We need a carrier for the spray pump and strainer of a drone, fixed between two landing legs. Datum: midway between the legs, x along the aircraft, y up the legs.

1. Legs: 20 mm tubes at x = ±125. The carrier's back touches both.
2. Behind each leg sits a clamp with M4 threads 14.5 mm either side of the leg's axis, at y = 0. Its faces stand 0.4 mm short of the carrier. The screws get 0.3 N m, which leaves that gap open; overtightening may close it.
3. Pump: 290 g, M4 threads at x = 44 and 72, y = −36 and −8.
4. Strainer: 62 g, M4 threads at x = −45 and −23, y = 22.
5. Both units have their weight about 28 mm in front of the carrier. Landings reach twice gravity.
6. Every gram costs flight time.
7. It is splashed with crop chemicals.

The yearly need is 200.

All the fixings lie in one plane, so a flat laser-cut plate does the job, with no bends and no tooling.

- The weights are small: 0.35 kg at twice gravity is 7 N. The clamps set the material instead. The plate bends over each leg as the screws pull its sides back.
- If the 0.4 mm gap closes fully, a strip 28 mm wide and 2 mm thick on screws 29 mm apart sees about 1,045 N × 29 / 4 / 18.7 mm³ = 405 MPa. 7075-T6 stays elastic at about 480; 6061 would yield at about 275. The bent plate then acts as the clamp's spring. At the set 0.3 N m each screw pulls about 0.3 / (0.2 × 0.004) = 375 N, so the two bend the plate by about 0.29 mm, at 290 MPa, and the gap stays open.
- The ends are 28 mm high at the legs, and the middle widens to 82 mm to reach the pump's and strainer's screws.
- Two windows, clear of the screw holes, save 26 g.
- Ten 4.5 mm holes take the M4 screws. The plate is anodised against the spray.

CAD program (CadQuery, mm):

```python
"""Pump plate."""

import cadquery as cq

CLEAR = {3: 3.4, 4: 4.5, 5: 5.5, 6: 6.6}
PLATE_T = 2
LEG_Y = 125
PUMP_X = 58
FILTER_X = -34
PORT_Y = 22
PUMP_SCREWS = [(PUMP_X + sx * 14, -22 + sy * 14) for sx in (1, -1) for sy in (1, -1)]
FILTER_SCREWS = [(FILTER_X + sx * 11, PORT_Y) for sx in (1, -1)]
SADDLE_BOLT = 14.5


def oblong(x0, x1, y0, y1, r):
    return (
        cq.Workplane("XY")
        .center((x0 + x1) / 2, (y0 + y1) / 2)
        .rect(x1 - x0, y1 - y0)
        .extrude(PLATE_T)
        .edges("|Z")
        .fillet(r)
    )


def both_sides(half):
    return half + [(-x, y) for x, y in half[::-1]]


def pierce(spots, d, thickness):
    """Holes through a plate that lies on z = 0."""
    return cq.Workplane("XY").pushPoints(spots).circle(d / 2).extrude(thickness)


PUMP_SADDLE_BOLTS = [(sx * LEG_Y + s * SADDLE_BOLT, 0) for sx in (1, -1) for s in (1, -1)]


def make_pump_plate():
    plate = (
        cq.Workplane("XY")
        .polyline(both_sides([(84, -46), (112, -14), (LEG_Y + 22, -14), (LEG_Y + 22, 14), (112, 14), (90, 36)]))
        .close()
        .extrude(PLATE_T)
        .edges("|Z and (not (<X or >X))")
        .fillet(8)
        .edges("|Z and (<X or >X)")
        .fillet(6)
    )
    for window in (oblong(-78, -14, -34, 8, 8), oblong(-4, 32, -34, 24, 8)):
        plate = plate.cut(window)
    return plate.cut(pierce(PUMP_SADDLE_BOLTS + PUMP_SCREWS + FILTER_SCREWS, CLEAR[4], PLATE_T))


result = make_pump_plate()
```
